The 2 kg placement head of a benchtop machine slides sideways on two shafts. This part joins the bushes, the belt and everything that hangs below. Datum: midway between the shafts, at their height; x along them, y to the back, z up, in mm.

- Shafts: 12 in diameter, at y = ±30. Bushes: 21 × 57, with ring grooves 43.4 apart.
- Belt: its back runs at z = 26.6. Belt clamps use M3 at (±12, ±14). It pulls up to 68 N.
- Three upright plates hang with their tops at z = -14, at y = -44, -15 and 14. Each has M3 threads at x = ±5.5 and sockets for 3 mm dowels at x = ±11.5. Their sideways position sets a gear mesh with 0.06 backlash.
- A cable arm on top: M3 at (±14, -32).
- Circuit boards in front: M3 at x = ±17, z = -8 and 21.
- 400 a year.

Most faces follow from what they meet. The block is 43.4 mm wide, so a circlip in each bush groove bears on its side and the bushes need no other fixing. Its top lies at the belt's back, and the clamps press the belt straight onto it. It runs from y = -50 to 44, just past the bushes and the front plate.

The gear mesh asks for the most care. Six 3 mm dowels are pressed 5 mm into the underside and stand out 3 mm. Their holes are made in one set-up, so the three plates line up without adjustment. Six M3 screws pull the plates up from above, with heads sunk 10.6 mm, which keeps them clear of the belt clamps.

It is milled from 6061, which is light and takes M3 threads 7 to 8 mm deep. Both bush seats are reamed in one set-up to stay parallel. The thinnest wall is 1.8 mm, between the front plate's screw holes and a bush seat. The head's weight doesn't load it much, but the reamer must not wander.

The part in build123d (millimetres):

```python
"""Carriage."""

import math
from build123d import *

RIGHT = (1, 0, 0)
BACK = (0, 1, 0)
FRONT = (0, -1, 0)
UP = (0, 0, 1)
DOWN = (0, 0, -1)
SIDES = (-1, 1)
CUT = Mode.SUBTRACT
FROM_BASE = (Align.CENTER, Align.CENTER, Align.MIN)
CLEAR = {2: 2.4, 3: 3.4, 4: 4.5, 5: 5.5, 6: 6.6}  # clearance holes
LEAD_IN = 0.4
TIGHT = 0.02
BELT_PITCH = 3
BELT_BACK = 0.88
PULLEY_TEETH = 20
PULLEY_R = PULLEY_TEETH * BELT_PITCH / (2 * math.pi)
CLAMP_HOLES = 28
X_SHAFT_Y = 30
X_SHAFT_Z = 335
X_BUSH_D = 21
X_BUSH_SPAN = 43.4
X_PULLEY_Z = 372
X_CLAMP_X = 12
ARM_HOLE = (14, -32)
HEAD_W = X_BUSH_SPAN
CARRIAGE_Y, CARRIAGE_LOW = (-50, 44), -14
CARRIAGE_TOP = X_PULLEY_Z - PULLEY_R - BELT_BACK - X_SHAFT_Z
SPINE_Y = -15
HANG_X = 5.5
HANG_DOWEL_X = 11.5
HANG_DOWEL_D = 3
HANG_DOWEL_L = 8
HANG_DOWEL_OUT = 3
Z_PLATE_Y = 29
STACK_X = 17
STACK_Z = (-8, 21)


def pose(point, way=UP, x_way=None):
    """A place whose z points along way."""
    return Plane(point, x_dir=x_way or (BACK if abs(way[0]) > 0.9 else RIGHT if not way[0] else BACK), z_dir=way).location


def corners(size, centre=(0, 0)):
    return [(centre[0] + a * size[0] / 2, centre[1] + b * size[1] / 2) for a in SIDES for b in SIDES]


def level(points, z):
    return [(x, y, z) for x, y in points]


def block(x, y, z, mode=Mode.ADD):
    """A box between two x, two y and two z."""
    with Locations((sum(x) / 2, sum(y) / 2, sum(z) / 2)):
        Box(abs(x[1] - x[0]), abs(y[1] - y[0]), abs(z[1] - z[0]), mode=mode)


def span(size, centre=0):
    return centre - size / 2, centre + size / 2


def rod(d, low, high, mode=Mode.ADD):
    """A cylinder on the z axis."""
    with Locations((0, 0, low)):
        Cylinder(d / 2, high - low, align=FROM_BASE, mode=mode)


def holes(face, points, d, depth, sink=0):
    """Holes into the face that looks along face; sink is the diameter of a 90 degree countersink or lead-in."""
    with Locations(*[pose(p, face) for p in points]):
        rod(d, -depth, 0, CUT)
        if sink:
            Cone(d / 2, sink / 2, (sink - d) / 2, align=(Align.CENTER, Align.CENTER, Align.MAX), mode=CUT)


def seat(face, points, d, depth):
    """A fitted bore with its lead-in."""
    holes(face, points, d, depth, d + 2 * LEAD_IN)


HANG_SCREWS = [(s * HANG_X, SPINE_Y + y) for s in SIDES for y in (-Z_PLATE_Y, 0, Z_PLATE_Y)]
HANG_DOWELS = [(s * HANG_DOWEL_X, SPINE_Y + y) for s in SIDES for y in (-Z_PLATE_Y, 0, Z_PLATE_Y)]
HANG_SEAT = CARRIAGE_LOW + 30
STACK_HOLES = [(s * STACK_X, z) for s in SIDES for z in STACK_Z]

with BuildPart() as carriage:
    block(span(HEAD_W), CARRIAGE_Y, (CARRIAGE_LOW, CARRIAGE_TOP))
    seat(RIGHT, [(HEAD_W / 2, s * X_SHAFT_Y, 0) for s in SIDES], X_BUSH_D, HEAD_W)
    holes(UP, [(*p, CARRIAGE_TOP) for p in HANG_SCREWS], CLEAR[3], CARRIAGE_TOP - CARRIAGE_LOW)
    holes(UP, [(*p, CARRIAGE_TOP) for p in HANG_SCREWS], 6, CARRIAGE_TOP - HANG_SEAT)
    holes(UP, [(*p, CARRIAGE_TOP) for p in corners((2 * X_CLAMP_X, CLAMP_HOLES)) + [(s * ARM_HOLE[0], ARM_HOLE[1]) for s in SIDES]], 3, 8)
    holes(FRONT, [(x, CARRIAGE_Y[0], z) for x, z in STACK_HOLES], 3, 7)
    holes(DOWN, level(HANG_DOWELS, CARRIAGE_LOW), HANG_DOWEL_D - TIGHT, HANG_DOWEL_L - HANG_DOWEL_OUT)

result = carriage.part
```
